Each half of a pool robot's rear lid needs at least 0.09 litre of lift. The block rides in the lid, which swings up over a dirt basket. Take the top of the basket's cover plate, with the lid shut, as zero height. Ribs on that plate rise 8 mm and leave a clear field of 52 mm fore and aft; across the robot there are 96 mm between the lid's middle rib and the plate's side rib. The lid has a walled pocket over this field, 83.2 x 45.2 mm inside with 5.6 mm corners. Its mouth is 14.5 mm up, and it narrows upward by 0.6 degree a side. The lid's skin closes it at about 29 mm at its lowest corner. Water is up to 3 m deep. 120,000 are needed a year.

The block should fill the height between cover plate and lid. It is 27.5 mm high and hangs from 1 to 28.5 mm above the plate, so its lower part dips between the ribs and uses room that would otherwise be empty. With 84 x 46 mm in plan it displaces 0.10 litre, or 1 N.

It is expanded polypropylene, a closed-cell foam of 50 g per litre, whose beads are steamed together in a shut mould. In 3 m of water 0.3 bar presses on it, under which a soft foam could lose a tenth of its volume or more. This one takes about 2 bar for a squeeze of 10%, so it gives about 1.5% each way and loses 4.5% of its volume at most. Of 0.1033 litre, the end ribs not counted, that leaves 0.0987, and less the block's own 5.2 g, 0.0935 litre of lift. That is for a block of full size: one that comes out 1% small every way has 3% less volume and gives 0.1033 x 0.97 x 0.955 - 0.0052 = 0.0905 litre, just over the need. With a height of 27 mm a small block would give only 0.089 litre and miss it, so the block reaches down until 1 mm stays free above the cover plate. The mould asks for draft, and 1 degree toward the lid also helps the block into its pocket. Where the pocket grips, the foam is 0.1 to 0.2 mm too big on each side. That alone is too little to hold every block while the lid swings: foam mouldings vary by about 1%, which is 0.4 mm at each end and 0.2 mm at each long side, so a small block would be loose and could drop out. Each end therefore has two upright crush ribs, 4 mm wide at the foot, 0.8 mm proud and 20 mm apart. They start at the underside, so that the mould still opens, and slope off just below the rounded upper edge, so that they don't catch on the pocket's mouth. Over them the block is 85.6 mm long, well within the 96 mm between the ribs of lid and plate. They keep at least 0.1 + 0.8 - 0.4 = 0.5 mm of squeeze at each end, with no glue or screw, and under water the lift pushes the block further in.

The corners have 6 mm radii to suit the pocket. The upper edges are rounded by 3 mm, which clears the lid's skin where it slopes down at the outer rear corner.

The model, in CadQuery:

```python
"""Float. Its underside is at z = -0.5, which lies 1 mm above the basket's cover plate; +z points to the lid."""

import math
import cadquery as cq

DRAFT = 1.0
FLOAT, FOOT_Z, EDGE_R = (84, 46, 27.5), -0.5, 3
RIB_WIDTH, RIB_PROUD, RIB_Y, RIB_LEAD = 4, 0.8, 10, 1.6  # crush ribs at the ends hold a block that comes out small


def slope(degrees):
    return math.tan(math.radians(degrees))


block = (
    cq.Workplane("XY", origin=(0, 0, FOOT_Z))
    .placeSketch(cq.Sketch().rect(*FLOAT[:2]).vertices().fillet(6))
    .extrude(FLOAT[2], taper=DRAFT)
    .faces(">Z")
    .edges()
    .fillet(EDGE_R)
)

# Each bar runs through the block, and its ends are two crush ribs; their lead-in stops below the rounded edge
lead_z = FOOT_Z + FLOAT[2] - EDGE_R - RIB_LEAD
inset = (lead_z - FOOT_Z) * slope(DRAFT)
length = FLOAT[0] + 2 * RIB_PROUD
for y in (-RIB_Y, RIB_Y):
    bar = (
        cq.Workplane("XY", origin=(0, y, FOOT_Z))
        .rect(length, RIB_WIDTH)
        .extrude(lead_z - FOOT_Z, taper=DRAFT)
    )
    lead = (
        cq.Workplane("XY", origin=(0, y, lead_z))
        .rect(length - 2 * inset, RIB_WIDTH - 2 * inset)
        .extrude(RIB_LEAD, taper=30)
    )
    block = block.union(bar).union(lead)

result = block
```
